The two shoulder joints of a robot arm each have an open rear end with a circuit board inside, and this part closes it against dust. Measured from where the seam crosses the joint's axis, the housing is 149 mm across and its rim is cut at a slant of 9°; three M3 threads, parallel to the axis, lie 68.5 mm from it at 60, 180 and 300° from the rim's highest point, and board and leads rise to 22 mm within a radius of 56 mm. A foam gasket 1.5 mm thick on the rim should be squeezed to 1 mm, service staff open the joint with a hex key, and 200 are needed a year.

The shape is a dome with bosses, and it repeats 200 times a year, enough for an aluminium mould. ABS is tough and needs no paint.

The wall is 2.5 mm. The dome rises 30 mm above the seam's middle, so its inside clears the leads by about 5 mm. A 24 mm radius rounds its edge, and the sides have 0.75° of draft.

Foam can't set its own squeeze: tight screws would crush it. So round each screw a collar stands 1 mm past the cap's rim and seats on the housing. The gasket is then 1 mm thick, as long as the ABS itself isn't crushed. Under a screw's head it has only 15 mm², and it yields at about 40 MPa: at 600 N, which an M3 screw reaches at about 0.35 N m. So the screws are tightened to 0.2 N m, which gives 330 N and 23 MPa; the usual 1.2 N m for a steel M3 would crush head seat and collar. A hex key opens the joint, but closing it takes a torque driver, for service staff too: by hand, a key easily passes 0.35 N m.

The screw heads lie in wells, 5 mm above the seam, so nothing catches on passing boxes or sleeves. An M3 × 12 screw then has 7 mm in the housing. Wells and screws run parallel to the axis, not square to the slant, so the mould opens in one direction without slides.

The model, in FreeCAD:

```python
"""Shoulder cap. The seam crosses the joint's axis at z = 78, and the rim is highest toward +x."""

import math
import FreeCAD as App
import Part
from FreeCAD import Vector

CLEAR = {2: 2.4, 2.5: 2.9, 3: 3.4, 4: 4.5, 5: 5.5, 6: 6.6, 8: 9}
CAP_HEAD = {2: 3.8, 2.5: 4.5, 3: 5.5, 4: 7, 5: 8.5, 6: 10, 8: 13}  # ISO 4762
SEAM_SLANT = 9
CAP_WALL = 2.5
DRAFT = 0.75
GASKET_T = 1.5
SQUEEZE = 0.5

barrel = 149  # outside of the housing
seam = 78  # of the cap
top = 108
crown = 24  # radius of the cap's edge
cap_screw = (3, 12, 68.5)  # thread, length, radius
BOSS_ANGLES = (60, 180, 300)
Z = Vector(0, 0, 1)


def sin(degrees):
    return math.sin(math.radians(degrees))


def cos(degrees):
    return math.cos(math.radians(degrees))


def tan(degrees):
    return math.tan(math.radians(degrees))


def polar(r, angle, z=0):
    return Vector(r * cos(angle), r * sin(angle), z)


def outline(*corners):
    """A wire through corners (point, radius)."""
    ends = []
    for k, (here, radius) in enumerate(corners):
        a = (corners[k - 1][0] - here).normalize()
        b = (corners[(k + 1) % len(corners)][0] - here).normalize()
        half = a.getAngle(b) / 2
        reach = radius / math.tan(half)
        middle = here + (a + b).normalize() * (radius / math.sin(half) - radius)
        ends.append((here + a * reach, middle, here + b * reach))
    edges = []
    for k, (start, middle, end) in enumerate(ends):
        if corners[k][1]:
            edges.append(Part.Arc(start, middle, end).toShape())
        edges.append(Part.LineSegment(end, ends[(k + 1) % len(ends)][0]).toShape())
    return Part.Wire(edges)


def above_seam(lift=0):
    """The space over the slanted seam."""
    space = Part.makeBox(400, 400, 200, Vector(-200, -200, 0))
    space.Placement = App.Placement(Vector(0, 0, seam + lift), App.Rotation(Vector(0, 1, 0), -SEAM_SLANT)) * space.Placement
    return space


def cap_spots(lift=0):
    """Where the cap's screws meet the slanted seam."""
    spots = [polar(cap_screw[2], a, seam + lift) for a in BOSS_ANGLES]
    return [p + Z * (p.x * tan(SEAM_SLANT)) for p in spots]


def boss_outline(angle, z, grow=0):
    """A screw boss's section at level z, with its sides moved out by grow."""
    r, w = cap_screw[2], cap_screw[0] + 1.5
    slope = 1.5 / (3 * w)
    side = grow * math.hypot(1, slope)
    front, back = r - w - grow, r + 2 * w + grow
    narrow = w - 0.5 - slope * grow + side
    wide = w + 1 + slope * grow + side
    corners = ((front, -narrow, w - 1.5 + grow), (back, -wide, 0), (back, wide, 0), (front, narrow, w - 1.5 + grow))
    return outline(*[(polar(u, angle, z) + polar(v, angle + 90), c) for u, v, c in corners])


def cap_dome(inset):
    """The cap's outside, or its inside one wall further in; the sides have draft."""
    r, foot = barrel / 2 - inset, seam - 12
    profile = outline(
        (Vector(0, 0, foot), 0),
        (Vector(r, 0, foot), 0),
        (Vector(r - (top - foot) * tan(DRAFT), 0, top - inset - 1), crown - inset),
        (Vector(0, 0, top - inset), 0),
    )
    return Part.Face(profile).revolve(Vector(0, 0, 0), Z, 360)


def cap_room():
    foot = seam - 12
    bosses = [
        Part.makeLoft([boss_outline(angle, foot), boss_outline(angle, foot + top, top * tan(DRAFT))], True, True)
        for angle in BOSS_ANGLES
    ]
    return cap_dome(CAP_WALL).cut(bosses)


def cap_collar():
    """Radius of the collars that seat on the housing, and so set the gasket's squeeze."""
    return CLEAR[cap_screw[0]] / 2 + 1.3


m, well = cap_screw[0], (CAP_HEAD[cap_screw[0]] + 0.4) / 2

part = cap_dome(0).cut(cap_room())
part = part.common(above_seam(GASKET_T - SQUEEZE))
collars = [Part.makeCone(cap_collar() - 3 * tan(3), cap_collar(), 3, p) for p in cap_spots(-1)]
part = part.fuse(collars).removeSplitter()
part = part.common(above_seam())
part = part.cut([Part.makeCylinder(CLEAR[m] / 2, 6, p) for p in cap_spots(-1)])
part = part.cut([Part.makeCone(well, well + 40 * tan(DRAFT), 40, p) for p in cap_spots(5)])

result = part.removeSplitter()
Part.show(result)
```
